Between the copper coils and the iron of a 400 V motor's stator, each of twelve slots needs insulation that survives needle winding and a winding at 120 °C. The stack is 60 mm long. Its teeth are 7.2 mm wide with parallel sides and stand 30° apart; the slot runs from 27.9 to 41.1 mm from the axis, measured along the tooth, with 0.5 mm corners. Each tooth tip reaches 5.8 mm to either side of its tooth's middle. A needle 2 mm wide must pass between the tips. After winding, a plastic wedge closes each mouth from inside the slot; its wings, 0.5 mm thick, part the wire from the liner's edges there, and begin 4.1 mm from the tooth's middle. Recesses in the end insulators give 3.1 mm of room beyond each end of the stack. Surface paths from wire to iron must be at least 3 mm, at the ends and at the mouth. 60,000 a year.

Every tenth of a millimetre here is taken from the copper, so I want a thin wall that still holds its shape while the needle works. A drawn PPSU profile, 0.35 mm thick, does that. It bears 180 °C, and cutting to length is the only work left.

The outside follows the slot, with its 0.5 mm corners. At the mouth each side turns over the tooth tip and ends 6.2 mm from the tooth's middle, 0.4 mm past the iron, so the wire can't touch the tip's edge. Alone, that lip is a surface path of only about 0.7 mm. The wedge makes it about 3.3 mm: 0.5 down the wing's edge, 2.1 between wing and lip, 0.35 round the lip's end and 0.4 back to the iron. So the motor must never run without its wedges. The two lips still leave 2.5 mm between them for the 2 mm needle.

The length is 66 mm. That stands 3 mm past the stack at each end, which is the required surface path, with 0.1 mm to spare in each recess.

The model, in CadQuery:

```python
"""Slot liner."""

from math import cos, hypot, radians, sin
import cadquery as cq

STACK_L = 60
TEETH = 12
HALF_PITCH = 180 / TEETH
TOOTH_W = 7.2
TOOTH_TIP = 27.9
TOOTH_ROOT = 41.1
SLOT_R = 0.5
LINER_T = 0.35
LINER_LIP = 6.2
LINER_OVER = 3


def polar(r, angle):
    return r * cos(radians(angle)), r * sin(radians(angle))


def on_tooth(side, out, across):
    """A point of the slot that lies on +x: so far out along the tooth on that side, and so far from the tooth's middle."""
    x, y = polar(out, HALF_PITCH)
    dx, dy = polar(across, HALF_PITCH - 90)
    return x + dx, side * (y + dy)


def slot_corners(inset=0):
    """The slot from one tooth tip's root, along its floor, to the other's."""
    half = [on_tooth(1, TOOTH_TIP + inset, TOOTH_W / 2 + inset), on_tooth(1, TOOTH_ROOT - inset, TOOTH_W / 2 + inset)]
    return [*half, ((TOOTH_ROOT - inset) / cos(radians(HALF_PITCH)), 0), *[(x, -y) for x, y in reversed(half)]]


def liner_corners(inset=0):
    return [on_tooth(1, TOOTH_TIP + inset, LINER_LIP), *slot_corners(inset), on_tooth(-1, TOOTH_TIP + inset, LINER_LIP)]


def upright_at(corners):
    """Picks the edges that stand on these corners."""
    return lambda e: any(hypot(e.Center().x - x, e.Center().y - y) < 0.001 for x, y in corners)


result = (
    cq.Workplane("XY")
    .polyline([*liner_corners(), *reversed(liner_corners(LINER_T))])
    .close()
    .extrude(STACK_L + 2 * LINER_OVER)
    .edges("|Z")
    .filter(upright_at(slot_corners()))
    .fillet(SLOT_R)
    .edges("|Z")
    .filter(upright_at(slot_corners(LINER_T)))
    .fillet(SLOT_R - LINER_T)
)
```
